Each cable plug carries its type and serial number on its underside, which slides into a metal port cage.

- Seat: a flat recess in nickel-plated zinc, 28.4 × 12 mm, 0.15 mm deep, with 1 mm corner radii.
- Nothing may stand above the recess's rim, or it will catch in the cage.
- Placed by hand or with a simple jig.
- Must stay on and stay readable at 0 to 70 °C, through repeated plugging and handling.
- No load beyond light rubbing.
- Two per cable, so 100,000 a year.

The cage decides the thickness. White polyester film, 0.1 mm thick with its adhesive, lies 0.05 mm below the rim, so the cage does not rub it. Polyester keeps its size at 70 °C and takes print well.

The label measures 27.4 × 11 mm. That leaves 0.5 mm all round, enough to place it by hand without an edge riding up on the recess's wall. Corners of 1 mm radius peel less readily than sharp ones and follow the recess. A steel-rule die cuts this plain outline cheaply from printed sheet.

CAD program (CadQuery, mm):

```python
"""Plug label. One under each plug."""

import cadquery as cq

LABEL_SIZE = (27.4, 11, 0.1)
LABEL_CORNER = 1

result = cq.Workplane("XY").box(*LABEL_SIZE, centered=(True, True, False)).edges("|Z").fillet(LABEL_CORNER)
```
